- Seals the gap between a fixed stop and the turning hub of a hydraulic rotary actuator, so that oil can't pass from one chamber to the next.
- Datum: the hub's axis. The hub has a radius of 16.5 mm, and the stop's face stands 0.04 mm off it.
- The stop has a straight groove along the axis, 3 mm wide, with its floor 19.6 mm from the axis. It is 44 mm long and ends at the two flat covers.
- A 2 mm nitrile cord lies on the groove's floor. It should be squeezed by a fifth.
- Up to 20 MPa on either side, in hydraulic oil. The hub swings through as much as 120° at 60° a second.
- 40 a year.

Between hub and groove floor there are 3.1 mm. The cord, squeezed by a fifth, takes 1.6 of them, so the seal is a strip 1.5 mm thick. The cord presses it onto the hub, and the strip keeps the soft nitrile out of the gap.

It slides under pressure from either side, so I use bronze-filled PTFE: low friction, and stiffer than plain PTFE against being pushed into the 0.04 mm gap.

The strip is 2.96 mm wide, which leaves it 0.04 mm to move in its groove. It is the full 44 mm long, because any gap at the covers would leak.

The running face stays flat. Over half the strip's width the hub falls away by only 1.48² / (2 × 16.5) = 0.07 mm, which beds in. So the piece is a plain bar, faced to thickness and profiled from sheet on the mill, with no tooling.

The model, in CadQuery:

```python
"""Stop seal. Its origin lies in the middle of the running face, 16.5 mm from the hub's axis; y runs parallel to that axis, and +z points away from it, into the groove."""

import cadquery as cq

VANE_LONG = 44

SEAL = 3
SEAL_CAP = 1.5
SEAL_PLAY = 0.04

seal = cq.Workplane("XY").box(SEAL - SEAL_PLAY, VANE_LONG, SEAL_CAP, centered=(True, True, False))

result = seal
```
